Behind a drone's drive tube this shaft carries a pusher propeller at 4,875 rpm, with up to 50 N m of torque and about 770 N of thrust. Measured from its front end, the tube's 25 mm socket covers 0 to 50 mm, with a 6 mm cross bolt at 25; two 6205 bearings (25 mm bore, 15 wide) start at 62 and 162 with a spacer between them; a 4 mm ring follows at 177, then a hub of 24 mm bore from 181 to 222 with a keyway for an 8 x 7 x 32 key centred at 200, and an M20 x 1.5 nut 10 mm thick. The propeller's middle is at 267, outdoor damp reaches the shaft, and 60 are needed a year.

The bearings fix the diameter, and stress stays low: at the front spigot 50 N m gives about 18 MPa in shear. I still use 42CrMo4, because keyseat, cross hole and thread raise the stress locally, and bending reverses at every turn. This steel rusts in outdoor damp, so the finished shaft is blackened and oiled.

The shaft is 238 mm long and turned. A 32 mm collar from 50 to 62 is the stop for everything behind it: the nut clamps hub, ring, bearings and spacer against it. The hub seat is stepped down to 23.98 mm, so the bearings pass over it freely. The step lies 1 mm inside the ring, so the hub clamps the ring and not the shaft's shoulder.

The keyseat is 4 mm deep. On the round shaft that leaves flanks 3.3 mm high, and the key's chamfer takes 0.3 of them. The key bears with 4.2 kN over 24 x 3 mm, or 58 MPa. A 14 mm bore saves weight from the front and stops at 150, so the shaft is solid under the rear bearing, where the overhung propeller bends it most.

The model, in CadQuery:

```python
"""Propeller shaft."""

import cadquery as cq

SPIGOT = 50
BEARING_X, BEARING = (3510, 3610), (25, 52, 15)  # 6205
SHAFT_X0, FLANGE_SEAT, NUT_X, SHAFT_X1, KEY_X = 3448, 24, 3670, 3686, 3648
SHAFT_BORE = (14, 150)
HUB_SPACER = (33, 25.05, 4)

TUBE_X1 = SHAFT_X0 + SPIGOT
CROSS_BORE = 6.05
HUB_X = BEARING_X[1] + BEARING[2]
FLANGE_X = HUB_X + HUB_SPACER[2]


def steps_of(body, *steps):
    """Adds a turned outline from (diameter, start, end) along z."""
    for d, z0, z1 in steps:
        body = (
            body.copyWorkplane(cq.Workplane("XY", origin=(0, 0, z0)))
            .circle(d / 2)
            .extrude(z1 - z0)
        )
    return body


SHAFT_STEPS = [(24.95, SHAFT_X0, TUBE_X1), (32, TUBE_X1, BEARING_X[0]), (BEARING[0], BEARING_X[0], FLANGE_X - 1), (FLANGE_SEAT - 0.02, FLANGE_X - 1, NUT_X - 3),
               (17.5, NUT_X - 3, NUT_X), (20, NUT_X, SHAFT_X1)]
KEY_WIDE = 8
KEY_LONG = 32
KEYSEAT = 4
KEY_FLOOR = FLANGE_SEAT / 2 - KEYSEAT

cross_bore = (
    cq.Workplane("XZ", origin=(0, 0, SPIGOT / 2))
    .circle(CROSS_BORE / 2)
    .extrude(20, both=True)
)
keyway = (
    cq.Workplane(cq.Plane((KEY_FLOOR, 0, KEY_X - SHAFT_X0), (0, 0, 1), (1, 0, 0)))
    .slot2D(KEY_LONG, KEY_WIDE)
    .extrude(10)
)

shaft = (
    steps_of(cq.Workplane("XY"), *((d, a - SHAFT_X0, b - SHAFT_X0) for d, a, b in SHAFT_STEPS))
    .faces("<Z or >Z")
    .edges()
    .chamfer(1)
    .faces("<Z")
    .workplane()
    .hole(*SHAFT_BORE)
    .cut(cross_bore)
    .cut(keyway)
)

result = shaft
```
